Rear upper shell of a pool cleaning robot; it carries the filter basket and the lid. Datum: centreline x, y rearward from the front axle, z from the floor; mm.
- Stands on bosses at (±161, 88, 233.5) and (±40, 208, 107).
- Lower edge meets the body on a plane at z = 148.5 - 0.1y, 372 wide, ending at y = 330.
- Front edge meets the nose (below z = 162) and the handle (above) at y = 78.5 - 0.0524z.
- Basket: flange 270 x 90, body 250 x 82, centred at y = 150, hung at z = 237.5. Full of water it weighs 40 N.
- Lid: T-shaped, 286 wide to y = 196, then 200 wide to y = 294. It turns 100 degrees about y = 230, z = 256.5, tail downward.
- Two hinge feet, 8 x 10, at x = ±77.2, y = 212.
- Front deck: screws at (±123, 77, 249.5).
- Outlet panels fill both rear flanks; screws at (±155, 222, 232).
- Round pump hatch, 76 across, at y = 62.
- Sun, chlorine; must flood without trapping air. 20,000 a year.

This shell stands in the sun, so it is moulded in ASA with 2.5 mm walls. The cavity lifts off upward and forms the lid's basin; one slide a side forms the flank window.

The basin's floor lies at z = 237.5, with an opening of 255 x 87 mm that passes the basket's body and carries its flange. Behind y = 222 the floor drops to z = 188. The lid's tail reaches 64 mm behind its axis, so it needs that pocket to swing down.

The rear bosses lie 130 mm below the floor, so two hollow legs reach down to them and fit over them with sockets. The front screws sit in wells on the bosses at z = 233.5.

Two sockets rise 8 mm from the floor for the hinge feet, and steady them against tipping. A 4 mm hole drains the pocket when the robot is lifted out, and a notch at each inner corner of the T lets air out as the shell floods. The notches don't serve the rim behind the lid's tail, which is highest on the centreline: with the robot level, they alone would leave about 6 cm³ of air there, up to 5 mm deep. A 3 mm hole through the roof at x = 0, y = 303 lets it out, just behind the radius of the inside corner. Shallow hollows beside the lid leave a shoulder on each side.

The part in FreeCAD (millimetres):

```python
"""Top frame."""

import math
import FreeCAD as App
import Part
from FreeCAD import Vector

UP = Vector(0, 0, 1)
DOWN = Vector(0, 0, -1)
FROM_ABOVE = App.Rotation()
FROM_SIDE = App.Rotation(Vector(1, 1, 1), 120)  # outlines in (y, z) carried along +x
SIDES = (1, -1)
FAR = 400  # beyond the robot, for cutting tools
WALL = 2.5
THIN = 2
DRAFT = 1
FINE = 0.6
LEAN = math.tan(math.radians(FINE))
CORNER_R = WALL / 2
GAP, SEAM = 0.5, 0.2  # between shells; where the pump sucks behind them
SCREW = 3.5
BOSS = 7
CLEAR = 3.9
HEAD_ROOM = 7.4
PILOT_L = 12
SOCKET = 1.5
PITCH_R = 65
TRACK_BASE = 3
LUG_H = 3.5
TREAD = TRACK_BASE / 2 + LUG_H
FRONT_AXLE = (0, PITCH_R + TREAD)
MODULE = 1.5
RING_TEETH, GEAR_TEETH, PINION_TEETH = 68, 26, 17
TRAIN_ANGLE = -13
INNER_MESH, OUTER_MESH = MODULE * (RING_TEETH - GEAR_TEETH) / 2, MODULE * (GEAR_TEETH + PINION_TEETH) / 2


def from_axle(distance, degrees):
    return distance * math.cos(math.radians(degrees)), FRONT_AXLE[1] + distance * math.sin(math.radians(degrees))


MOTOR_AXIS = from_axle(INNER_MESH + OUTER_MESH, TRAIN_ANGLE)
MID_Y, EDGE_R = 115, 2.5
SEAM_Y, SEAM_LEAN = 78.5, 3  # the seam behind nose and handle: its y at the floor, and the degrees at which the moulds shut along it
BELT = (148.5, 0.1)
SHELL = [(*BELT, -79, 186, 330, 4.4), (290, 0, -48, 172, 315, 4.4)]
ROOF_Y = (-90, -10, 64, 140, 215, 280, 345)
ROOF = {0: (252, 261, 269, 275, 275, 270, 255), 70: (250, 258, 266, 272, 272, 267, 253), 120: (247, 253, 260, 266, 267, 262, 250),
        155: (243, 246, 250, 255, 256, 254, 245), 200: (232, 231, 230, 230, 231, 231, 229)}
COVE = [(75, 146, -0.6), (120, 145.5, 2.2), (170, 145, 3), (220, 142.5, 2.5), (275, 134, -0.6)]  # y, x of the shoulder, depth
LID_X = 143
LID_STEP = 196
TONGUE_X = 100
TONGUE_Y = 294
TONGUE_GAP = 2
VENT = 3
CORNER_VENT = 6
RIM_VENT = (0, 303)  # lets out the air behind the lid's tail, where the rim is highest
ROOF_Z = 258
TOP_SCREW = (161, 88)
TAIL_SCREW = (155, 222)
DECK_SCREW = (123, 77)
TAIL_WINDOW, TAIL_R, TAIL_END = [(81, 232), (FAR, 240), (FAR, 119), (106, 145)], 12, 100
SEAT_Z = 107
REAR_SCREW = (40, 208)
INLET_Y = 150
BOX_Y = MOTOR_AXIS[0]
DUCT_TOP = 231
HATCH_RIM = 38
BASIN_Z, BASIN_R, BASKET_OPENING, POCKET_Y, POCKET_Z, POCKET_R = DUCT_TOP + 2 * WALL + 1.5, 2, (255, 87), 222.3, 188, 62
BASKET_R = 8
HINGE_Y = 230
KNUCKLE = (69.5, 73)
LUG_W = 8
LUG_X, LUG_FOOT, LUG_FOOT_W, LUG_SEAT = KNUCKLE[1] + 0.2, -18, 10, BASIN_Z + 8
DECK_SEAT = 249.5


def tan(degrees):
    return math.tan(math.radians(degrees))


def both(x, *rest):
    """A place and its twin on the other side."""
    return [(x, *rest), (-x, *rest)]


def pair(solid):
    return [solid, solid.mirror(Vector(0, 0, 0), Vector(1, 0, 0))]


def turned(profile, at=(0, 0, 0), way=UP):
    """A body of revolution from (radius, height) corners, standing at a point along a direction."""
    points = [Vector(r, 0, h) for r, h in profile]
    solid = Part.Face(Part.makePolygon([*points, points[0]])).revolve(Vector(0, 0, 0), UP, 360)
    solid.Placement = App.Placement(Vector(at), App.Rotation(UP, way))
    return solid


def rod(at, way, length, d, d_end=None):
    return turned([(0, 0), (d / 2, 0), ((d_end or d) / 2, length), (0, length)], at, way)


def post(tip, way, length, d=BOSS):
    """A drafted boss or core pin, from its tip toward its root."""
    return rod(tip, way, length, d, d + 2 * LEAN * length)


def pilot(mouth, way, depth=PILOT_L, screw=SCREW):
    """The cored hole for a thread-forming screw, with its lead-in."""
    r = 0.4 * screw + 0.03
    return turned([(0, 0), (r + 0.3, 0), (r, 0.5), (r - depth * LEAN, depth), (0, depth)], mouth, way)


def well(seat, height, bore=HEAD_ROOM, socket=SOCKET, way=UP):
    """The outside of a screw well that stands on a boss, over which its socket locates it."""
    return post(Vector(seat) - way * socket, way, height + socket, bore + 2 * THIN)


def well_hole(seat, height, bore=HEAD_ROOM, socket=SOCKET, way=UP):
    mouth = [(0, -socket), (BOSS / 2 + 0.5, -socket), (BOSS / 2 + 0.1, 0)] if socket else [(0, 0)]
    return turned([*mouth, (CLEAR / 2, 0), (CLEAR / 2, WALL), (bore / 2, WALL), (bore / 2 + height * LEAN, height), (0, height)], seat, way)


def blunted(body, where):
    """A body whose sharp edges are rounded, where their bounding boxes meet a condition."""
    solid = body.Solids[0]

    def sharp(edge):
        middle = edge.discretize(3)[1]
        faces = [face for face in solid.Faces if any(edge.isSame(other) for other in face.Edges)]
        normals = [face.normalAt(*face.Surface.parameter(middle)) for face in faces]
        return math.degrees(normals[0].getAngle(normals[-1])) > 20

    return solid.makeFillet(CORNER_R, [edge for edge in solid.Edges if where(edge.BoundBox) and sharp(edge)])


def outline(corners, grow=0, r=0):
    """A flat wire through corners, grown outward, with corners of one radius or each its own."""
    area = sum(a[0] * b[1] - b[0] * a[1] for a, b in zip(corners, [*corners[1:], corners[0]]))
    points = [Vector(x, y, 0) for x, y in corners]
    moved, radii, edges = [], [], []
    for k, here in enumerate(points):
        a, b = (here - points[k - 1]).normalize(), (points[(k + 1) % len(points)] - here).normalize()
        out = (a + b).cross(Vector(0, 0, math.copysign(1, area))) * (1 / (1 + a.dot(b)))
        radius = r[k] if isinstance(r, (list, tuple)) else r
        radius = max(radius + math.copysign(1, a.cross(b).z * area) * grow, 0.3) if radius else 0
        corner, half = here + out * grow, a.getAngle(b) / 2
        reach = radius * math.tan(half)
        moved.append((corner - a * reach, corner + (b - a).normalize() * (radius * (1 / math.cos(half) - 1)), corner + b * reach))
        radii.append(radius)
    for k, (arc, radius) in enumerate(zip(moved, radii)):
        if radius:
            edges.append(Part.Arc(*arc).toShape())
        edges.append(Part.makeLine(arc[2], moved[(k + 1) % len(moved)][0]))
    return Part.Wire(edges)


def rectangle(w, h, x=0, y=0):
    return [(x - w / 2, y - h / 2), (x + w / 2, y - h / 2), (x + w / 2, y + h / 2), (x - w / 2, y + h / 2)]


def symmetric(right_half):
    return [*right_half, *[(-x, y) for x, y in right_half[::-1]]]


def prism(corners, start, end, r=0, grow=0, draft=0, on=FROM_ABOVE, true_at=None):
    """An outline carried from start to end along a plane's normal. It narrows toward the end by the draft, and has its given size at the start or at true_at."""
    grow += 0 if true_at is None else abs(true_at - start) * tan(draft)
    normal = on.multVec(UP)
    first = outline(corners, grow, r)
    first.Placement = App.Placement(normal * start, on)
    if not draft:
        return Part.Face(first).extrude(normal * (end - start))
    last = outline(corners, grow - abs(end - start) * tan(draft), r)
    last.Placement = App.Placement(normal * end, on)
    return Part.makeLoft([first, last], True, True)


def spline(points):
    """A curve through points, one unit of its parameter apart."""
    curve = Part.BSplineCurve()
    curve.interpolate(Points=points, Parameters=[float(k) for k in range(len(points))])
    return curve.toShape()


def clamped_spline(points, first, last):
    """A cubic curve through points, one unit of its parameter apart, with given derivatives at its ends."""
    n = len(points) - 1
    bends = [(points[1] - points[0] - first) * 6]
    bends += [(points[k - 1] - points[k] * 2 + points[k + 1]) * 6 for k in range(1, n)]
    bends.append((last - points[n] + points[n - 1]) * 6)
    diagonal = [2.0] + [4.0] * (n - 1) + [2.0]
    for k in range(1, n + 1):
        bends[k] = bends[k] - bends[k - 1] * (1 / diagonal[k - 1])
        diagonal[k] -= 1 / diagonal[k - 1]
    bends[n] = bends[n] * (1 / diagonal[n])
    for k in range(n - 1, -1, -1):
        bends[k] = (bends[k] - bends[k + 1]) * (1 / diagonal[k])  # second derivatives at the points
    poles = [points[0], points[0] + first * (1 / 3), *[points[k] - bends[k] * (1 / 6) for k in range(1, n)], points[n] - last * (1 / 3), points[n]]
    curve = Part.BSplineCurve()
    curve.buildFromPolesMultsKnots(poles, [4] + [1] * (n - 1) + [4], [float(k) for k in range(n + 1)], False, 3)
    return curve.toShape()


def plan(z, fall, front, half, rear, fullness, inset=0):
    """The body's outline seen from above: a superellipse about MID_Y, on a plane that falls rearward."""
    points = []
    for degrees in range(-90, 91, 10):
        c, s = math.cos(math.radians(degrees)), math.sin(math.radians(degrees))
        deep, reach = rear - MID_Y if s > 0 else MID_Y - front, (abs(c) ** fullness + abs(s) ** fullness) ** (-1 / fullness)
        normal = Vector(abs(c) ** (fullness - 1) / half, math.copysign(abs(s) ** (fullness - 1), s) / deep, 0).normalize()
        y = MID_Y + deep * reach * s - inset * normal.y
        points.append(Vector(half * reach * c - inset * normal.x, y, z - fall * y))
    first, last = Vector(points[1].x, 0, 0), Vector(-points[-2].x, 0, 0)
    right = clamped_spline(points, first, last)
    left = clamped_spline([Vector(-p.x, p.y, p.z) for p in points[::-1]], last, first)
    return Part.Wire([right, left])


def hull(rows, inset=0, below=0, above=0):
    """A body lofted through plans; its first plan may be moved down and its last up."""
    shifts = [-below, *[0] * (len(rows) - 2), above]
    return Part.makeLoft([plan(row[0] + shift, *row[1:], inset) for row, shift in zip(rows, shifts)], True, len(rows) == 2)


def bonnet(rows, base, inset=0):
    """A body lofted across the robot through side profiles {x: [(y, z), ...]}, closed down to a base."""
    wires = []
    for x in sorted({s * x for x in rows for s in SIDES}):
        points = [Vector(x, y, z) for y, z in rows[abs(x)]]
        curve = spline(points)
        points = [p + curve.tangentAt(float(k)).cross(Vector(inset, 0, 0)) for k, p in enumerate(points)]
        corners = [points[-1], Vector(x, points[-1].y, base), Vector(x, points[0].y, base), points[0]]
        wires.append(Part.Wire([spline(points), *[Part.makeLine(a, b) for a, b in zip(corners, corners[1:])]]))
    return Part.makeLoft(wires, True, False, False, 8)


def ahead_of_seam(shift=0):
    """All that lies in front of the leaning seam between nose or handle and the top frame."""
    return prism([(-FAR, 0), (SEAM_Y + shift, 0), (SEAM_Y + shift - FAR * tan(SEAM_LEAN), FAR), (-FAR, FAR)], -FAR, FAR, on=FROM_SIDE)


def roof(inset=0):
    return bonnet({x: list(zip(ROOF_Y, heights)) for x, heights in ROOF.items()}, 80, inset)


def upper_body(inset=0):
    """The one skin from which handle and top frame are cut."""
    body = hull(SHELL, inset, inset).common(roof(1.05 * inset)).Solids[0]
    return body if inset else body.makeFillet(EDGE_R, [edge for edge in body.Edges if edge.BoundBox.ZMin > DUCT_TOP])


OUTER_ROOF = roof()


def on_roof(x, y):
    """The point of the roof there."""
    inside = Part.makeLine(Vector(x, y, FAR), Vector(x, y, 100)).common(OUTER_ROOF)
    return Vector(x, y, max(vertex.Z for vertex in inside.Vertexes))


def coves(inset=0):
    """They leave a shoulder on each side of the lid, and run out at both ends."""
    sections = []
    for y, x, depth in COVE:
        points = [on_roof(x + out, y) + Vector(0, 0, rise - 1.05 * inset) for out, rise in ((-0.5 - inset / 2, 0.6), (5.5 - inset / 2, -depth), (15, -0.6 * depth), (27, 0.6))]
        corners = [points[-1], points[-1] + Vector(0, 0, 20), points[0] + Vector(0, 0, 10), points[0]]
        sections.append(Part.Wire([spline(points), *[Part.makeLine(a, b) for a, b in zip(corners, corners[1:])]]))
    return pair(Part.makeLoft(sections, True, False, False, 8))


def basin(grow=0):
    """The T-shaped hollow in the top frame that deck and lid close, with the pocket into which the lid's tail swings."""
    rear = TONGUE_Y + TONGUE_GAP + GAP
    corners = symmetric([(LID_X + GAP, 0), (LID_X + GAP, LID_STEP + GAP), (TONGUE_X + TONGUE_GAP, LID_STEP + GAP), (TONGUE_X + TONGUE_GAP, rear)])
    floor = [(-10, BASIN_Z), (POCKET_Y - (BASIN_Z - POCKET_Z) * tan(DRAFT), BASIN_Z), (POCKET_Y, POCKET_Z), (rear + 1, POCKET_Z), (rear + 1, FAR), (-10, FAR)]
    radii = (BASIN_R, BASIN_R, BASIN_R + grow, BASIN_R)
    hollow = prism(corners, 290, POCKET_Z - 5, radii + radii[::-1], grow, DRAFT, true_at=ROOF_Z)
    return hollow.common(prism(floor, -FAR, FAR, (0, 3, 2, POCKET_R, 0, 0), grow, on=FROM_SIDE))


def corner_vents():
    return pair(prism(rectangle(CORNER_VENT + 1, CORNER_VENT + 1, TONGUE_X + TONGUE_GAP + CORNER_VENT / 2, LID_STEP + GAP + CORNER_VENT / 2), 280, 264, 1, draft=DRAFT, true_at=268))


def tail_window(grow=0, start=TAIL_END):
    return prism(TAIL_WINDOW, FAR / 2, start, (TAIL_R, 0, 0, TAIL_R), grow, FINE, FROM_SIDE, 182)


TAIL_SEAT = 232
REAR_WELL = 11
TOP_WELLS = [*[(at, HEAD_ROOM) for at in (*both(*TOP_SCREW, DUCT_TOP + WALL), *both(*TAIL_SCREW, TAIL_SEAT))], *[(at, REAR_WELL) for at in both(*REAR_SCREW, SEAT_Z)]]


def lug_socket(start, end, grow, draft):
    return prism(rectangle(LUG_W, LUG_FOOT_W, LUG_X + LUG_W / 2, HINGE_Y + LUG_FOOT), start, end, 0, grow, draft)


room = blunted(upper_body(WALL).cut(basin(WALL)), lambda box: box.ZMin > BASIN_Z)
room = room.cut([*coves(WALL), *[well(at, 280 - at[2], socket=0) for at, bore in TOP_WELLS if bore == HEAD_ROOM]])

frame = upper_body().cut(ahead_of_seam(SEAM / 2)).cut(blunted(basin(), lambda box: box.ZMax < ROOF_Z)).cut(coves())
frame = frame.cut(room)
frame = frame.fuse([*[post(at, DOWN, DECK_SEAT - BASIN_Z + 1) for at in both(*DECK_SCREW, DECK_SEAT)], *pair(lug_socket(LUG_SEAT, BASIN_Z - 1, 1.6, -FINE)),
                    *[well(at, BASIN_Z - SEAT_Z - 1, REAR_WELL) for at in both(*REAR_SCREW, SEAT_Z)]]).removeSplitter()
frame = frame.cut([*pair(tail_window().cut(hull(SHELL, WALL + 1)).Solids[0]), *[well_hole(at, 280 - at[2], bore, SOCKET * (bore == REAR_WELL)) for at, bore in TOP_WELLS],
                   prism(rectangle(*BASKET_OPENING, 0, INLET_Y), BASIN_Z - 5, BASIN_Z + 1, BASKET_R + WALL), *[pilot(at, DOWN, PILOT_L + 0.5) for at in both(*DECK_SCREW, DECK_SEAT)],
                   rod((0, BOX_Y, BASIN_Z - 5), UP, 6, 2 * (HATCH_RIM + GAP)), rod((0, HINGE_Y, POCKET_Z - 4), UP, 5, VENT + 1), *corner_vents(), rod((*RIM_VENT, ROOF_Z), UP, 12, VENT),
                   *pair(lug_socket(BASIN_Z - WALL - 1, LUG_SEAT + 1, 0.1, -FINE))])

result = frame
Part.show(result)
```
